A gas-loaded oil cylinder holds up a robot arm. This piece closes the cylinder's rod end and joins it to a nitrogen bottle. Lengths run outward from the barrel's end, on the cylinder's axis.

- Barrel: 80 mm outside, 63 bore. Four M10 tie rods on a 78 mm square pull the piece onto it.
- Piston: 62.7 mm across; it comes up to 8 mm past the barrel's end.
- Rod: 36 mm, with a guide bush 48 × 17, a seal 36 × 46 × 7 and a wiper 36 × 45 × 7.
- Bottle: 150 mm across, port M22 × 1.5. It lies back alongside the barrel.
- Pressure gauge, 50 mm across, and filling coupling; both M12 × 1.5, facing away from the barrel.
- A guard hoop of 18 mm rod points in toward the axis at 45 mm. Its place varies by 1.5 mm.
- Oil at 130 bar; scale and spray.
- 300 a year.

At 130 bar a pore would leak, so the head is milled from a C45 block and not cast.

Its 70 mm depth is a stack: 8 over the barrel, 24 of oil room, 17 for the bush, 8 for the seal, a 6 mm land and 7 for the wiper. A recess of 63.5 mm, 10 deep, leaves the piston 2 mm at its furthest point.

The bottle's axis lies 128 mm out, which keeps its side 13 mm from the barrel. One 14.5 mm hole, drilled from the far end, links the oil room, the bottle and both ports. An M16 × 1.5 plug closes it.

An O-ring seals against the barrel's end. Pressure acts out to its 72 mm recess and lifts the head with 40 kN, or 10 kN per tie rod: 172 MPa in an M10.

The hoop's leg enters a slot 21.6 mm long, which takes up its bending error, and a set screw holds it.

The model, in OpenSCAD:

```openscad
// Balancer head. z runs outward on the cylinder's axis from its rear pivot; the barrel's end lies at z = 428.

$fn = 96;
eps = 0.01;

CLEAR_5 = 5.5;
CLEAR_10 = 11;
LEAD = 0.5;
ROD_PLAY = 0.2;
SET_SCREW = 8;
BARREL_RING = [65, 3.53];
BOTTLE_RING = [24, 3];
BARREL = 80;
BARREL_BORE = 63;
BALANCE_ROD = 36;
BLOCK = 104;
TIE_SQUARE = 78;
HEAD_BLOCK = [420, 490];
BARREL_SEAT = 8;
GUIDE = 48;
GUIDE_LONG = 17;
ROD_SEAL = [36, 46, 7];
WIPER = [36, 45, 7];
BOTTLE_UP = 128;
HOOP_ROD = 18;

BARREL_END = HEAD_BLOCK[0] + BARREL_SEAT;
HEAD_TOP = 168;
OIL_WAY = HEAD_BLOCK[0] + 24;
HOOP_FEET = HEAD_BLOCK[1] - 17;
GUIDE_AT = HEAD_BLOCK[0] + 32;
PISTON_END = HEAD_BLOCK[0] + 18;  // the floor of the piston's recess, 2 past the piston's furthest point
GAUGE_PORT = 118;
FILL_PORT = 68;

// Corners (x, y, radius), counterclockwise
HEAD_OUTLINE = [
    [-BLOCK / 2, -BLOCK / 2, 10],
    [BLOCK / 2 + 6, -BLOCK / 2, 30],
    [HEAD_TOP, -32, 12],
    [HEAD_TOP, 32, 12],
    [BLOCK / 2 + 6, BLOCK / 2, 30],
    [-BLOCK / 2, BLOCK / 2, 10]
];

// An O-ring is squeezed by a quarter.
function ring_depth(ring) = round(7.6 * ring[1]) / 10;

function xy(c) = [c[0], c[1]];
function unit(v) = v / norm(v);

// The arc that rounds corner b between its neighbours a and c
function corner_arc(a, b, c, r) =
    let (
        u = unit(a - b),
        w = unit(c - b),
        half = acos(u * w) / 2,
        centre = b + unit(u + w) * r / sin(half),
        start = b + u * r / tan(half) - centre,
        from = atan2(start[1], start[0]),
        sweep = 180 - 2 * half,
        n = ceil(sweep / 360 * 192)
    )
    [for (i = [0:n]) centre + r * [cos(from + sweep * i / n), sin(from + sweep * i / n)]];

module outline(corners) {
    n = len(corners);
    polygon([
        for (i = [0:n - 1])
            each corner_arc(xy(corners[(i + n - 1) % n]), xy(corners[i]),
                            xy(corners[(i + 1) % n]), corners[i][2])
    ]);
}

// Places: holes run along -z from their mouth at z = 0.
module top(z, x = 0, y = 0) {
    translate([x, y, z]) children();
}

module under(z, x = 0, y = 0) {
    translate([x, y, z]) rotate([180, 0, 0]) children();
}

// A face that looks to -y
module left(y, x = 0, z = 0) {
    translate([x, y, z]) rotate([90, 0, 0]) children();
}

// A face that looks to +x
module behind(x, y = 0, z = 0) {
    translate([x, y, z]) rotate([0, 90, 0]) children();
}

module bore(d, depth, lead = LEAD) {
    r = d / 2;
    mouth = lead > 0 ? [[r, -lead], [r + lead, 0]] : [[r, 0]];
    rotate_extrude($fn = d > 50 ? 192 : 96)
        polygon(concat([[0, -depth], [r, -depth]], mouth, [[r + lead, eps], [0, eps]]));
}

module drilled(d, depth) {
    rotate_extrude()
        polygon([[0, -depth - 0.18 * d], [d / 2, -depth], [d / 2, eps], [0, eps]]);
}

module tapped(m, pitch, depth) {
    core = m - pitch;
    deep = depth + 3 * pitch;
    rotate_extrude()
        polygon([
            [0, -deep - 0.18 * core], [core / 2, -deep], [core / 2, -depth],
            [m / 2, -depth], [m / 2, eps], [0, eps]
        ]);
}

// A bore whose mouth is recessed for an O-ring.
module sealed_bore(ring, d, depth) {
    recess = max(round(10 * (ring[0] + 2 * ring[1] + 0.1)) / 10, d + 2.7 * ring[1]);
    deep = ring_depth(ring);
    bore(recess, deep, lead = 0);
    top(-deep) bore(d, depth - deep, lead = 0);
}

// For the second leg of a bent rod, whose span scatters along z.
module rod_slot(d, depth) {
    wide = d + ROD_PLAY;
    long = d + 3.6;
    translate([0, 0, -depth])
        linear_extrude(depth + 1)
            hull()
                for (i = [-1, 1])
                    translate([i * (long - wide) / 2, 0]) circle(d = wide);
}

// Toward a rod of d whose axis passes through the place; a thick wall is drilled clear first.
module set_screw_hole(d, wall) {
    mouth = d / 2 + SET_SCREW + 1;
    top(wall) drilled(CLEAR_5, wall - mouth);
    top(mouth) tapped(5, 0.8, SET_SCREW + 3);
}

difference() {
    top(HEAD_BLOCK[0])
        linear_extrude(HEAD_BLOCK[1] - HEAD_BLOCK[0]) outline(HEAD_OUTLINE);

    // Barrel, piston and rod guide
    under(HEAD_BLOCK[0]) bore(BARREL + 0.3, BARREL_SEAT, lead = 1);
    under(BARREL_END) sealed_bore(BARREL_RING, 56, GUIDE_AT - BARREL_END);
    under(BARREL_END) bore(BARREL_BORE + 0.5, PISTON_END - BARREL_END, lead = 0);
    under(GUIDE_AT) bore(GUIDE, GUIDE_LONG);
    under(GUIDE_AT + GUIDE_LONG) bore(ROD_SEAL[1], ROD_SEAL[2] + 1, lead = 0.3);

    // Tie rods
    for (x = [-1, 1], y = [-1, 1])
        under(HEAD_BLOCK[0], x * TIE_SQUARE / 2, y * TIE_SQUARE / 2)
            drilled(CLEAR_10, HEAD_BLOCK[1] - HEAD_BLOCK[0] + 1);

    // Bottle seat
    under(HEAD_BLOCK[0], BOTTLE_UP) {
        bore(BOTTLE_RING[0] + 2 * BOTTLE_RING[1], ring_depth(BOTTLE_RING), lead = 0);
        top(-ring_depth(BOTTLE_RING)) tapped(22, 1.5, 17);
    }

    // Wiper and rod
    top(HEAD_BLOCK[1]) bore(WIPER[1], WIPER[2]);
    top(HEAD_BLOCK[1] - WIPER[2]) bore(BALANCE_ROD + 0.4, 7);

    // Gauge and fill ports
    for (x = [GAUGE_PORT, FILL_PORT])
        top(HEAD_BLOCK[1], x) {
            tapped(12, 1.5, 15);
            top(-19) drilled(5, HEAD_BLOCK[1] - OIL_WAY - 19);
        }

    // Oil way
    behind(HEAD_TOP, 0, OIL_WAY) {
        tapped(16, 1.5, 14);
        drilled(14.5, 142);
    }

    // Hoop's foot and its set screw
    behind(HEAD_TOP, 0, HOOP_FEET) rod_slot(HOOP_ROD, 22);
    left(0, HEAD_TOP - 12, HOOP_FEET) set_screw_hole(HOOP_ROD, 36);
}
```
